This is the face and both sides of a portable ground unit that controls a tethered camera drone. Datum: middle of the face's lower edge, x right, y up, z outward; mm.

- Cover a tray and top 287 wide, with side corners at (y, z) = (0, 0), (0, −32), (86, −181), (134, −153) and (134, 0).
- M3 nuts wait behind both sides at (25, −52), (80, −148) and (123, −32).
- Controls by barrel: 7 at (±122, 111), 22 at (123, 18), 12 at (−129, 76), 16 at (−107.5, 75). Lamp: 3 at (−119, 92). Snap-in rocker: 22 × 25 at (−118, 26).
- Tablet rails take M3 screws from behind at (±92, 30) and (±92, 102).
- 11 m³/h of cooling air enters on the left; the fan is at the right rear.
- Each side takes 25 mm webbing for pegging or carrying.
- Outdoor use in dry weather; 150 a year.

Face and sides can be one piece, because the tray and top already close the other edges. I cut it from 1.5 mm aluminium 5052, which folds without cracking, and fold both sides back at a 4 mm inside radius. That makes it 290 mm wide. A laser cuts every opening in the flat, so the many controls need no tooling. Powder coat protects it outdoors.

Round control holes are 0.2 mm over their barrels, and M3 holes are 3.4 mm. The side outlines follow the tray, with the three corners behind the face rounded to 3 mm.

Air enters through eight slots of 36 × 3 mm in the left side. They give about 850 mm², so 11 m³/h passes at 3.6 m/s.

For the webbing, each side has two slots of 27 × 4 mm with a 5 mm bar between them. The strap loops round the bar and needs no buckle plate.

The air slots reach back only to z = −60, because near y = 60 the upper strap slot comes forward to z = −65.4. That leaves 5.4 mm of metal between them. With the air slots 10 mm further back, the strap slot would break into the first and leave only 1.8 mm to the second.

The part in FreeCAD (millimetres):

```python
"""Front panel."""

import math
import FreeCAD as App
import Part
from FreeCAD import Vector

M3_CLEAR = 3.4
GROUND_LEAN = 30
CASE_W, CASE_H, CHIN = 290, 134, 32
HEEL_L = 172  # the underside, from the chin to the upright back
SHEET = 1.5
PANEL_BEND = 4
SIDE_CORNER = 3
TAB_BOLT = 11
HEEL_BOLTS = (30, 140)
TOP_TAB = (18, 46)
INLET, INLET_AT, INLET_PITCH, INLETS = (36, 3), (84, -42), 7, 8  # far enough forward to clear the upper strap slot
STRAP_SLOT, STRAP_Y, STRAP_Z = (27, 4), 72, (25, 34)  # for 25 mm webbing, to ground pegs or the operator's harness
TABLET_Y = 66
RAIL_BOLT = (92, 36)
KNOB_AT = (122, 111)
ENCODER_BUSH = 7
LAND_AT, START_AT, STOP_AT, LAMP_AT, MAIN_AT = (123, 18), (-129, 76), (-107.5, 75), (-119, 92), (-118, 26)
LAND = dict(barrel=22, head=25, head_h=2.2, button=17, travel=3, thread=16, depth=30, tab=7, flats=25)
START = dict(barrel=12, head=14, head_h=1.5, button=9, travel=1.5, thread=12, depth=18, tab=5, flats=14)
STOP_BARREL = 16
MAIN_CUT = (22, 25)
LAMP_D = 3
SIDES = (-1, 1)
LEAN_SIN, LEAN_COS = math.sin(math.radians(GROUND_LEAN)), math.cos(math.radians(GROUND_LEAN))
HEEL_END = (HEEL_L * LEAN_SIN, -CHIN - HEEL_L * LEAN_COS)
BACK_H = (CASE_H - SHEET - HEEL_END[0]) / LEAN_COS
BACK_TOP = (CASE_H - SHEET, HEEL_END[1] + BACK_H * LEAN_SIN)
CASE_SECTION = [(0, 0), (0, -CHIN), HEEL_END, (CASE_H, BACK_TOP[1] + SHEET * LEAN_SIN / LEAN_COS), (CASE_H, 0)]
CASE_D = -HEEL_END[1]

HEEL = App.Placement(Vector(0, 0, -CHIN), App.Rotation(Vector(1, 0, 0), GROUND_LEAN - 90))  # the underside that it stands on: y back from the chin, z up
YZ = App.Placement(Vector(0, 0, 0), App.Rotation(Vector(1, 1, 1), 120))  # x along y, y along z, z along x
SIDE_BOLTS = [*[HEEL.multVec(Vector(0, y, TAB_BOLT)) for y in HEEL_BOLTS],
              Vector(0, CASE_H - TAB_BOLT, -sum(TOP_TAB) / 2)]


def bent_block(less):
    """Block inside the panel's outline by less, with its two front bends rounded."""
    half = CASE_W / 2 - less
    block = Part.makeBox(2 * half, CASE_H, 2 * CASE_D, Vector(-half, 0, -2 * CASE_D - less))
    bends = [e for e in block.Edges
             if abs(e.CenterOfMass.z + less) < 0.001 and abs(abs(e.CenterOfMass.x) - half) < 0.001]
    return block.makeFillet(PANEL_BEND + SHEET - less, bends)


def holes(d, at):
    """Cylinders through the face, at places on it."""
    return [Part.makeCylinder(d / 2, SHEET, Vector(x, y, -SHEET)) for x, y in at]


def slot(length, width, depth):
    """Slot along x, centred on the origin, from z = 0 up."""
    r = width / 2
    c = length / 2 - r
    outline = Part.Wire([
        Part.LineSegment(Vector(-c, -r, 0), Vector(c, -r, 0)).toShape(),
        Part.Arc(Vector(c, -r, 0), Vector(c + r, 0, 0), Vector(c, r, 0)).toShape(),
        Part.LineSegment(Vector(c, r, 0), Vector(-c, r, 0)).toShape(),
        Part.Arc(Vector(-c, r, 0), Vector(-c - r, 0, 0), Vector(-c, -r, 0)).toShape(),
    ])
    return Part.Face(outline).extrude(Vector(0, 0, depth))


panel = bent_block(0).cut(bent_block(SHEET))

points = [Vector(-CASE_W, y, z) for y, z in CASE_SECTION]
side = Part.Face(Part.makePolygon(points + points[:1])).extrude(Vector(2 * CASE_W, 0, 0))
corners = [e for e in side.Edges if abs(e.CenterOfMass.x) < 0.001 and e.CenterOfMass.z < -1]
panel = panel.common(side.makeFillet(SIDE_CORNER, corners))

cuts = holes(ENCODER_BUSH + 0.2, [(s * KNOB_AT[0], KNOB_AT[1]) for s in SIDES])
for d, at in ((LAND["barrel"], LAND_AT), (START["barrel"], START_AT), (STOP_BARREL, STOP_AT), (LAMP_D, LAMP_AT)):
    cuts += holes(d + 0.2, [at])
main_w, main_h = MAIN_CUT[0] + 0.2, MAIN_CUT[1] + 0.2
cuts.append(Part.makeBox(main_w, main_h, 2 * SHEET,
                         Vector(MAIN_AT[0] - main_w / 2, MAIN_AT[1] - main_h / 2, -SHEET)))
cuts += holes(M3_CLEAR, [(x * RAIL_BOLT[0], TABLET_Y + y * RAIL_BOLT[1]) for x in SIDES for y in SIDES])
for bolt in SIDE_BOLTS:
    cuts.append(Part.makeCylinder(M3_CLEAR / 2, 2 * CASE_W, Vector(-CASE_W, bolt.y, bolt.z), Vector(1, 0, 0)))

for z in STRAP_Z:  # strap slots in both sides
    place = HEEL * YZ * App.Placement(Vector(STRAP_Y, z, -CASE_W), App.Rotation())
    cuts.append(slot(*STRAP_SLOT, 2 * CASE_W).transformed(place.toMatrix()))

for i in range(INLETS):  # air inlet
    y = INLET_AT[0] + (i - (INLETS - 1) / 2) * INLET_PITCH
    place = YZ * App.Placement(Vector(y, INLET_AT[1], -CASE_W / 2), App.Rotation(Vector(0, 0, 1), 90))
    cuts.append(slot(*INLET, SHEET).transformed(place.toMatrix()))

result = panel.cut(cuts)
Part.show(result)
```
